Design the small gear on a compressor's male rotor shaft. It turns at 22,900 rpm and meets two wheels, both on axes 68 mm from its own, each with 50 right-hand teeth of normal module 1.5, 20° pressure angle, 28.07° helix and 14 mm width. It must turn 5/3 as fast as they do.

Measured forward from the shim that it rests on, one wheel's teeth lie at 9 to 23 mm and the other's at 35.5 to 49.5. The shaft is 20.01 mm in diameter and ends at 49 mm; its 6 x 6 x 18 key is centred at 38 and sunk 3.5. An M8 screw with a 23 mm washer pulls the gear against the shim.

Torque is 24 N·m. Each wheel gives 0.06 mm of backlash; we want 0.12 in a mesh. Splash oil, -30 to 120 °C. Quantity: 4,000 yearly.

Ratio and centres leave one answer: 30 teeth, left-handed, with a pitch radius of 68 x 30/80 = 25.5 mm. The two wheels lie in different planes, so I make one gear 41 mm wide that reaches both, in place of two gears that would have to be aligned on the shaft.

A 33 mm hub, 9 long, brings the teeth to the first wheel's plane and rests on the shim. The far face is at 50 mm, 1 mm past the shaft's end, so the washer clamps the gear.

The teeth carry 24/0.0255 = 940 N. Over 14 mm of width that is 940/(14 x 1.5 x 0.36) = 124 MPa at the root, easy for case-hardened 16MnCr5. The gear is turned, hobbed, broached and drilled, then hardened, and its bore, hub face and flanks are ground. The bore is 20.02 mm, and 10.8 mm of metal stays between keyway and tooth roots. At 61 m/s hobbed and hardened flanks are not true enough, so they are ground to ISO 1328 grade 5, and the hob leaves 0.1 mm on each for this. The wheels' flanks need the same grade, which I ask of their designer.

The keyway needs offsetting. Less what the key fills, it would leave the gear 56 g·mm light on one side, and at 22,900 rpm (2,398 rad/s) that is 0.000056 x 2,398² = 320 N turning with the shaft. So two 3.4 mm holes, 21 mm deep, enter the teeth's near face 19 mm from the axis, 12° to each side of the line opposite the keyway. They take out 2.99 g x 18.6 mm = 56 g·mm. Their middle is 19.5 mm from the shim, level with that of the metal they offset, so they leave no couple to rock the shaft; one hole through all 41 mm would lie 10 mm too far forward. They clear the hub by 0.8 mm and the tooth roots by 2.9 mm. Each gear's balance is then checked and trimmed with its half of the key in place.

The part in CadQuery (millimetres):

```python
"""Pinion. z = 0 is the near face of the teeth, 9 mm forward of the shim; z runs forward, and the hub lies below 0."""

import math
import cadquery as cq


def polar(r, angle):
    return r * math.cos(math.radians(angle)), r * math.sin(math.radians(angle))


CENTRES = 68
JOURNAL_D = 20
MODULE, PINION_TEETH, WHEEL_TEETH, BACKLASH = 1.5, 30, 50, 0.06  # the hob leaves 0.1 mm on each flank, which is ground to ISO 1328 grade 5 after hardening
HELIX = math.degrees(math.acos(MODULE * (PINION_TEETH + WHEEL_TEETH) / 2 / CENTRES))
HUB_D = 33
HUB_L = 9
GEAR_BORE = JOURNAL_D + 0.02
PINION_W = 41
KEY_W = 6
KEYWAY_DEPTH = 2.8
BALANCE_D = 3.4  # two holes offset the part of the keyway that the key leaves empty
BALANCE_DEPTH = 21
BALANCE_R = 19
BALANCE_ANGLES = (168, 192)  # the keyway is at 0


def keyed_bore(d, key_d, length):
    """The bore and its keyway, as a tool reaching length each way from z = 0."""
    key_reach = key_d / 2 + KEYWAY_DEPTH
    keyway = cq.Workplane("XY").center(key_reach / 2, 0).rect(key_reach, KEY_W).extrude(length, both=True)
    return cq.Workplane("XY").circle(d / 2).extrude(length, both=True).union(keyway)


def pitch_radius(teeth):
    return CENTRES * teeth / (PINION_TEETH + WHEEL_TEETH)


def gear_twist(teeth, helix, length):
    return math.degrees(length * math.tan(math.radians(helix)) / pitch_radius(teeth))


teeth = PINION_TEETH
helix = -HELIX
width = PINION_W

pitch, pressure = pitch_radius(teeth), math.atan(math.tan(math.radians(20)) / math.cos(math.radians(helix)))
base, root, tip = pitch * math.cos(pressure), pitch - 1.25 * MODULE, pitch + MODULE


def involute(r):
    a = math.acos(min(base / r, 1))
    return math.tan(a) - a


def half(r):
    return math.degrees(math.pi / 2 / teeth - BACKLASH / 2 / pitch + involute(pitch) - involute(r))


section = cq.Workplane("XY").moveTo(*polar(root, -half(root)))
for k in range(teeth):
    angle = k * 360 / teeth
    section = (
        section
        .threePointArc(polar(pitch, angle - half(pitch)), polar(tip, angle - half(tip)))
        .lineTo(*polar(tip, angle + half(tip)))
        .threePointArc(polar(pitch, angle + half(pitch)), polar(root, angle + half(root)))
        .lineTo(*polar(root, angle + 360 / teeth - half(root)))
    )

gear = section.close().twistExtrude(width, gear_twist(teeth, helix, width))
hub = cq.Workplane("XY").circle(HUB_D / 2).extrude(-HUB_L)

# The holes' tool starts 1 mm outside the teeth's near face, clear of the hub
balance_holes = (
    cq.Workplane("XY", origin=(0, 0, -1))
    .pushPoints([polar(BALANCE_R, angle) for angle in BALANCE_ANGLES])
    .circle(BALANCE_D / 2)
    .extrude(BALANCE_DEPTH + 1)
)

result = gear.union(hub).cut(keyed_bore(GEAR_BORE, GEAR_BORE, width + 1)).cut(balance_holes)
```
